We need the foot of a counter-top robot arm, 2,000 a year. Heights are from its underside, angles about the arm's upright axis.

Below: a plate with four M8 threads on a 146 mm circle at 45°, 135°, 225° and 315°, and 6 mm dowels on that circle at 90° and 270°, 8 mm proud.

Above: a joint flange, 105.96 mm across, rests its end face at 42 mm. Its twelve radial M4 threads, every 30° from 0°, lie at 53.35 mm for countersunk screws. A radial M4 set screw clocks it at 45.7 mm, 0°. The joint's housing, bored 114 mm, turns round your top end from 58 mm upward; stop at 59.8 mm. A 9.5 mm seam below the housing takes a rubber band of 111 mm bore.

At 180°: an M23 socket, 20 mm body, four M2.5 screws on a 19.8 mm square. Inside: an M4 earth screw and an M3 cable mount.

Loads: 207 N m tipping, 207 N m twist. Drinks get spilt.

The base joins a wide bolt circle to a narrow, accurate socket and has a hollow for wires. That is a casting's shape: A356, gravity cast with 2° of draft outside and 3° inside, then machined at its seats and painted against spills.

The foot is 170 mm across and 22 mm thick, spot-faced to 21 mm under the bolts. Tipping loads the worst bolt with about 207 / 0.146 = 1.4 kN, little for M8. One dowel gets a round hole, the other a slot that points at it, so small errors of pitch don't jam the foot.

The socket is bored 106 mm down to 42 mm. The hollow below is about 95 mm wide there, which leaves a machined ledge some 5 mm wide under the flange. The countersinks sit at 53.25 mm, 0.1 mm below the flange's threads, so the screws pull it down on that ledge. The neck's wall is 3.5 mm.

A flat-faced boss, 36 mm wide, carries the supply socket.

CAD program (CadQuery, mm):

```python
"""Base."""

import math
import cadquery as cq

SHOULDER_HEIGHT = 122  # foot to J2
SHOULDER_OFFSET = 140.5  # J1 to the upper arm
SLIP = 0.04  # off the diameter of a pilot
LEAD = 0.5  # lead-in chamfer
BREAK = 0.3  # broken edge
PITCH = {2.5: 0.45, 3: 0.5, 4: 0.7}
CLEAR = {4: 4.5, 8: 9}
SUNK_HEAD = {4: (8.96, 2.5)}  # ISO 10642: head, key
SUNK = 0.2  # of a countersunk head, under the crown of the neck
SINK_RIM = 0.02  # a countersink's cone ends so far over that crown, clear of the shoulder beside it

# Sizes of the large joint. The origin is where the port's axis crosses the joint's; +z is the cap, +x the port.
out = 64  # origin to the output end
port = 67  # origin to the port's shoulder
span = SHOULDER_OFFSET  # origin to that of the module on the port
band = span - out - port
key_x = 64.2  # the clocking screw on top of the port
# seam between an output and a port, along the output's z
neck_r = 113 / 2
socket_r = 106 / 2
shoulder = port - span
neck_end = -62.2
floor = -80
seam = shoulder + band / 2
key = key_x - span
seam_screw, seam_count = (4, 10), 12
dish_r = 46

FOOT_D, FOOT_T, FOOT_PCD, FOOT_DRAFT = 170, 22, 146, 2
FOOT_SPOT_D = 18
FOOT_SEAT = 21
FOOT_BOLT = (8, 35)
BASE_D, BASE_FLOOR, BASE_BLEND, BASE_EDGE = 120, 10, 3, 1
BOSS_W, BOSS_TOP, BOSS_FACE, INLET_Z = 36, 46, 82, 30
INLET_D = 20
INLET_T = 3
INLET_HOLES = 19.8
INLET_SCREW = (2.5, 8)
EARTH_AT, EARTH_SCREW, EARTH_LUG = (-22, 26), (4, 6), 1.6
MOUNT_AT = (-24, 0)
MOUNT_SCREW = (3, 8)
DOWEL = (6, 16)
FOOT_PIN_D, FOOT_SLOT, FOOT_SLOT_DEPTH = DOWEL[0] + SLIP / 2, (8, DOWEL[0] + SLIP), 9  # one dowel stands in a round hole, the other in a slot that points at it
BASE_TOP = SHOULDER_HEIGHT + shoulder


def tan(a):
    return math.tan(math.radians(a))


def turned(profile):
    """A profile of (radius, z) points, revolved about the z axis."""
    return cq.Workplane("XZ").polyline(profile).close().revolve(360, (0, 0, 0), (0, 1, 0))


def tapped(body, plane, places, d, engaged):
    """Blind threads for screws that reach so far in."""
    thread = math.ceil(2 * (engaged + 1.5 * PITCH[d])) / 2
    depth = thread + 2 * PITCH[d]
    body = body.cut(cq.Workplane(plane).pushPoints(places).circle(d / 2).extrude(-thread))
    return body.cut(cq.Workplane(plane).pushPoints(places).circle((d - PITCH[d]) / 2).extrude(-depth))


def base_skin(low, high):
    """Foot, barrel and socket boss, drafted upward."""
    foot_r = lambda z: FOOT_D / 2 - z * tan(FOOT_DRAFT)
    barrel_r = lambda z: BASE_D / 2 + (BASE_TOP - z) * tan(FOOT_DRAFT)
    skin = (
        turned([(0, low), (foot_r(low), low), (foot_r(FOOT_T), FOOT_T), (barrel_r(FOOT_T), FOOT_T), (barrel_r(high), high), (0, high)])
        .edges()
        .filter(lambda e: e.geomType() == "CIRCLE" and abs(e.Center().z - FOOT_T) < 0.01)
        .fillet(BASE_BLEND)
    )
    boss = (
        cq.Workplane("XY", origin=(BOSS_W / 2 - FOOT_D / 2, 0, BASE_FLOOR))
        .placeSketch(cq.Sketch().rect(BOSS_W + 10, BOSS_W).vertices().fillet(BASE_BLEND))
        .extrude(BOSS_TOP - BASE_FLOOR, taper=FOOT_DRAFT)
    )
    outside = turned([(foot_r(low), low), (FOOT_D, low), (FOOT_D, high), (foot_r(high), high)])
    return skin.union(boss).cut(outside)


def base_room(high):
    r = dish_r
    room = turned([(0, BASE_FLOOR), (r, BASE_FLOOR), (r + (high - BASE_FLOOR) * tan(FOOT_DRAFT + 1), high), (0, high)])
    return room.faces("<Z").edges().fillet(2 * BASE_BLEND)


# skin, with the socket and the neck on top
base = base_skin(0, BASE_TOP)
base = base.cut(cq.Workplane("XY", origin=(0, 0, SHOULDER_HEIGHT + floor)).circle(socket_r).extrude(neck_end - floor))
neck = (
    cq.Workplane("XY", origin=(0, 0, BASE_TOP))
    .circle(neck_r)
    .circle(socket_r)
    .extrude(neck_end - shoulder)
    .faces(">Z")
    .edges(cq.selectors.RadiusNthSelector(-1))
    .chamfer(BREAK)
    .faces(">Z")
    .edges(cq.selectors.RadiusNthSelector(0))
    .chamfer(LEAD)
)
base = base.union(neck).cut(base_room(BASE_TOP))

# The broken edge beside the seam band.
base = base.cut(
    turned([(BASE_D / 2 - BASE_EDGE, BASE_TOP), (BASE_D / 2 + LEAD, BASE_TOP - BASE_EDGE - LEAD), (BASE_D / 2 + LEAD, BASE_TOP)])
)

# foot slot
base = base.cut(cq.Workplane("XY").center(0, -FOOT_PCD / 2).slot2D(*FOOT_SLOT, 90).extrude(FOOT_SLOT_DEPTH))

# flat face of the socket boss
base = base.cut(cq.Workplane("XY").box(10, 2 * FOOT_D, 2 * FOOT_D).translate((-BOSS_FACE - 5, 0, 0)))

# spot faces, foot bolts and dowels
base = base.cut(
    cq.Workplane("XY", origin=(0, 0, FOOT_SEAT)).polarArray(FOOT_PCD / 2, 45, 360, 4).circle(FOOT_SPOT_D / 2).extrude(FOOT_T + 1 - FOOT_SEAT)
)
base = base.cut(cq.Workplane("XY").polarArray(FOOT_PCD / 2, 45, 360, 4).circle(CLEAR[FOOT_BOLT[0]] / 2).extrude(FOOT_T))
base = base.cut(cq.Workplane("XY").pushPoints([(0, FOOT_PCD / 2), (0, -FOOT_PCD / 2)]).circle(FOOT_PIN_D / 2).extrude(FOOT_T))

# earth screw and tie mount
FLOOR = cq.Plane(origin=(0, 0, BASE_FLOOR))
base = tapped(base, FLOOR, [EARTH_AT], EARTH_SCREW[0], EARTH_SCREW[1] - EARTH_LUG)
base = tapped(base, FLOOR, [MOUNT_AT], MOUNT_SCREW[0], MOUNT_SCREW[1] - 2.5)

# socket and its screws
INLET = cq.Plane(origin=(-BOSS_FACE, 0, INLET_Z), xDir=(0, 1, 0), normal=(-1, 0, 0))
INLET_SPOTS = [(x * INLET_HOLES / 2, y * INLET_HOLES / 2) for x in (-1, 1) for y in (-1, 1)]
base = base.cut(cq.Workplane(INLET).circle((INLET_D + 0.5) / 2).extrude(-(BOSS_FACE - dish_r + 2)))
base = tapped(base, INLET, INLET_SPOTS, INLET_SCREW[0], INLET_SCREW[1] - INLET_T)

# seam screws
d = seam_screw[0]
r = CLEAR[d] / 2
sink = SUNK_HEAD[d][0] + 2 * SUNK
depth = neck_r - socket_r + 0.5
screw = (
    cq.Workplane("XZ", origin=(neck_r, 0, SHOULDER_HEIGHT + seam))
    .polyline([(SINK_RIM, 0), (SINK_RIM, sink / 2 + SINK_RIM), (r - sink / 2, r), (-depth, r), (-depth, 0)])
    .close()
    .revolve(360, (0, 0, 0), (1, 0, 0))
)
for k in range(seam_count):
    base = base.cut(screw.rotate((0, 0, 0), (0, 0, 1), 360 * k / seam_count))

# clocking screw
base = base.cut(
    cq.Workplane("YZ", origin=(socket_r - 0.5, 0, SHOULDER_HEIGHT + key)).circle(d / 2).extrude(BASE_D / 2 + LEAD - socket_r + 0.5)
)

result = base
```
